Behind an exercise bike's saddle, a wire rack carries two hand weights. Its two tabs are screwed to the sloping sides of the saddle's carriage, and the carriage wall alone is too thin for the thread. This part goes between wall and tab. Datum: the screw's axis.

1. The wall is 3 mm steel. Its flat is 18 mm wide and runs from 39 mm behind the datum to 71 mm ahead.
2. The tab is 3 mm thick and 16 mm wide, and reaches from 34 mm behind to 8 mm ahead. It must lie fully supported.
3. The screw is M5 x 10. It should hold over at least 6 mm.
4. The weights hang to the rear and pull on the screw with about 40 N at rest, more when the bike is jolted.
5. Two per bike, so 80,000 a year.

In the wall alone, M5 with its 0.8 mm pitch would have fewer than four turns. A 3 mm plate doubles that to 6.1 mm of thread. The screw, which has 7 mm left under the tab, still reaches through it all.

The outline is the tab's own, 42 x 16 mm with 3 mm corners. The tab therefore lies flat over its full length, and its long rear end presses on steel when the weights pull down. That 34 mm lever is what keeps the force on the screw low. The 16 mm width also fits the wall's flat, with 1 mm on each side for the weld.

Mild steel S235 is enough for these forces. The plate is blanked without a hole, tumbled and welded on. Only then are pad and wall drilled and tapped together, so the thread runs through both without a step.

The model, in FreeCAD:

```python
"""Rest pad. The origin lies on the wall's outer face, 22 mm behind the screw's axis; x points forward, z away from the wall."""

import FreeCAD as App
import Part
from FreeCAD import Vector

THICK = 3.04
TAB_SCREW = 22
TAB = (-12, 30, 16)

pad = Part.makeBox(TAB[1] - TAB[0], TAB[2], THICK, Vector(TAB[0], -TAB[2] / 2, 0))
upright = [e for e in pad.Edges if abs(e.tangentAt(e.FirstParameter).z) > 0.99]
pad = pad.makeFillet(3, upright)

result = pad.cut(Part.makeCylinder(5 / 2, THICK, Vector(TAB_SCREW, 0, 0)))
Part.show(result)
```
